Two crossed hoops guard the propellers of a 50 g toy quadcopter and serve as its legs. Design the one that passes on top.

Datum: rotor centre, floor at z = 0, mm; all in the hoop's own vertical plane.

- Its ends fit round spigots at ±49.5, 10.6 across, from z = 17.5 up to a shoulder at 24. Each spigot has a key on its inner side, 3.0 wide, reaching 5.9 from its axis, and on its outer side a window from z = 22.65 up, 1.3 wide at its foot. Below that window a notch, 2.6 wide at its foot, opens the spigot's end up to z = 19.1; from there a lead-in, 0.45 deep and 1.9 wide, rises 2 in 1 to the spigot's face at z = 20.
- Propeller tips reach 75.2 from the centre at z = 43.5.
- The other hoop crosses square at the crown, with an eye from z = 78.45 to 79.95. Its bore is 1.56, with keyways 2.6 x 1.0 that line up when the hoops stand 30° apart.
- Stay below z = 90 and within 100 of the centre.

A fall pulls each end down with 18.5 N. Fitting an end by hand should take under 15 N. We make 100,000 a year.

A guard that is also a leg has to bend a long way and come back, so I use polypropylene. It is moulded lying on its side.

The strip runs from a crown at z = 80.7 mm out to 92.4 mm, under to a flat foot at 78.5 mm, and back up to the spigot. It passes the propeller tip with about 6 mm to spare. It is 1.9 x 1.4 mm at the crown and 3.2 mm wide near the ends, because a push on the foot bends it most there.

Each end is a collar 4.4 mm high with a keyway, so it cannot turn. A 0.35 mm catch springs into the spigot's window. Its own lead-in is only 0.2 mm deep, so it needs the spigot's as well; with both it should go on with about 12 N, and its 45° back should hold 30 N; both need a test.

At the crown, a 1.6 mm pin presses into the eye. Two lugs, 2.3 mm across, pass the keyways and lock under the eye when the hoop is turned by 60°.

The part in CadQuery (millimetres):

```python
"""Upper hoop."""

import math
import cadquery as cq

PITCH = 70  # motor to motor, both ways
CUP_Z = 24
SPIGOT_R = 5.3
KEY_R, KEY_W = 5.9, 3.0  # wire channel, which also keys the hoop's collar
HOOP = [(0, 80.7, 1.9, 1.4), (20, 79.2, 1.9, 1.4), (35, 76.1, 1.9, 1.4), (49, 71.3, 2.0, 1.4), (60, 65.6, 2.0, 1.4), (70, 58.4, 2.1, 1.4),
        (80, 48.1, 2.2, 1.4), (87, 37.4, 2.3, 1.4), (91.2, 27, 2.4, 1.4), (92.4, 19, 2.5, 1.4), (91.3, 11.2, 2.6, 1.4), (88, 5.3, 2.7, 1.4),
        (83.5, 2.1, 2.8, 1.4), (78.5, 1.1, 2.9, 1.4), (73, 2.9, 3.0, 1.4), (68, 8.2, 3.1, 1.4), (64, 14.5, 3.2, 1.5), (60.5, 19.3, 3.2, 1.5),
        (57.5, 21.4, 3.2, 1.6), (55.3, 21.9, 3.2, 1.8)]
CROSS_DROP = 1.5  # the lower hoop dips by this at the crown
CROSS_PIN = 1.6
BAYONET_L = 2.3
BAYONET_W = 0.7
BAYONET_PLAY = 0.15
PAD_ROW, PAD_L, PAD_HIGH = 3, 7.5, 1.0  # block under the arc
FOOT_ROW, FOOT_L = 13, 5.5
COLLAR_R, COLLAR_H = 6.6, 4.4
NIB, NIB_W, NIB_Z = 0.35, 1.2, 22.75  # catch in each collar: it goes on with about 12 N, and its 45 degree back holds 30
NIB_LEAD = 0.2
LEAD_SLOPE = 2
HALF = PITCH / 2


def oval(plane, wide, thick, full):
    """A rounded section: wide along the plane's x, thick along its y."""
    power = lambda v: math.copysign(abs(v) ** (2 / full), v)
    points = [(wide / 2 * power(round(math.cos(k * math.pi / 6), 9)), thick / 2 * power(round(math.sin(k * math.pi / 6), 9))) for k in range(12)]
    edge = cq.Edge.makeSpline([plane.toWorldCoords(p) for p in points], periodic=True, parameters=list(range(13)))
    return cq.Wire.assembleEdges([edge])


COLLAR_AT = HALF * math.sqrt(2)


def collar_bore(z0, z1):
    """The seat on the pod's spigot, with the keyway and the catch."""
    bore = cq.Workplane("XY", origin=(COLLAR_AT, 0, z0)).circle(SPIGOT_R + 0.02).extrude(z1 - z0)
    keyway = (
        cq.Workplane("XY", origin=(COLLAR_AT - KEY_R + 0.95, 0, z0))
        .rect(2, KEY_W + 0.1)
        .extrude(z1 - z0)
        .edges("|Z")
        .fillet(0.5)
    )
    x = COLLAR_AT + SPIGOT_R
    catch = (
        cq.Workplane("XZ")
        .polyline([(x + 0.1, NIB_Z - 0.1), (x + 0.1, z1), (x - NIB + NIB_LEAD, z1), (x - NIB + NIB_LEAD, CUP_Z - 0.03),
                   (x - NIB, CUP_Z - 0.03 - NIB_LEAD * LEAD_SLOPE), (x - NIB, NIB_Z + NIB)])
        .close()
        .extrude(NIB_W / 2, both=True)
    )
    return bore.union(keyway).cut(catch)


def hoop():
    rows = [(-x, *rest) for x, *rest in HOOP[:0:-1]] + HOOP
    runs = [sum(math.dist(a[:2], b[:2]) for a, b in zip(rows[:k], rows[1:])) for k in range(len(rows))]
    path = cq.Edge.makeSpline([cq.Vector(x, 0, z) for x, z, *_ in rows], parameters=runs)
    point = lambda run: path.positionAt(run, mode="parameter")
    planes = [cq.Plane(point(run), xDir=(0, 1, 0), normal=point(run + 0.01) - point(run - 0.01)) for run in runs]
    arc = cq.Solid.makeLoft([oval(plane, wide, thick, 3) for plane, (_, _, wide, thick) in zip(planes, rows)])

    # collar; both faces fall away from the parting
    end = cq.Workplane("XY", origin=(COLLAR_AT, 0, CUP_Z - COLLAR_H)).circle(COLLAR_R).extrude(COLLAR_H)
    wide, narrow = 5.4 / 2, 5.4 / 2 - 3 / math.tan(math.radians(75))
    neck = (
        cq.Workplane("XY", origin=(COLLAR_AT - COLLAR_R + 0.9, 0, CUP_Z - COLLAR_H))
        .polyline([(1.5, -wide), (1.5, wide), (-1.5, narrow), (-1.5, -narrow)])
        .close()
        .extrude(COLLAR_H)
    )
    slopes = (
        cq.Workplane("YZ")
        .polyline([(0, CUP_Z - COLLAR_H + 0.02), (8, CUP_Z - COLLAR_H + 0.12), (8, CUP_Z - 0.12),
                   (0, CUP_Z - 0.02), (-8, CUP_Z - 0.12), (-8, CUP_Z - COLLAR_H + 0.12)])
        .close()
        .extrude(2 * COLLAR_AT)
    )
    end = end.union(neck).intersect(slopes)

    crown = len(HOOP) - 1
    pad = cq.Workplane(planes[crown + PAD_ROW]).center(0, -PAD_HIGH / 2 - 0.35).box(1.5, PAD_HIGH + 0.7, PAD_L)
    foot = cq.Workplane("XY", origin=(HOOP[FOOT_ROW][0], 0, 0)).box(FOOT_L, 2, 1.3, centered=(True, True, False))

    return (
        cq.Workplane(obj=arc)
        .union(end.mirror("YZ", union=True))
        .union(pad.mirror("YZ", union=True))
        .union(foot.mirror("YZ", union=True))
        .cut(collar_bore(CUP_Z - COLLAR_H - 1, CUP_Z + 1).mirror("YZ", union=True))
    )


z, thick = HOOP[0][1], HOOP[0][3]
boss = cq.Workplane("XY", origin=(0, 0, z - CROSS_DROP / 2)).ellipse(2.8, 1.4).extrude(CROSS_DROP / 2 + thick / 2 + 0.1)

under = z - 1.5 * CROSS_DROP
tip, lead_in = (CROSS_PIN / 2 - 0.3, under - 1.1), under - 0.55
pin = (
    cq.Workplane("XZ")
    .polyline([(0, z), (0, tip[1]), tip, (CROSS_PIN / 2, lead_in), (CROSS_PIN / 2, z)])
    .close()
    .revolve(360, (0, 0, 0), (0, 1, 0))
)

# lugs that lock under the eye
lugs = (
    cq.Workplane("XZ")
    .polyline([(-tip[0], tip[1]), tip, (BAYONET_L / 2, lead_in - 0.2), (BAYONET_L / 2, under - BAYONET_PLAY),
               (-BAYONET_L / 2, under - BAYONET_PLAY), (-BAYONET_L / 2, lead_in - 0.2)])
    .close()
    .extrude(BAYONET_W / 2, both=True)
)

result = hoop().union(boss).union(pin).union(lugs)
```
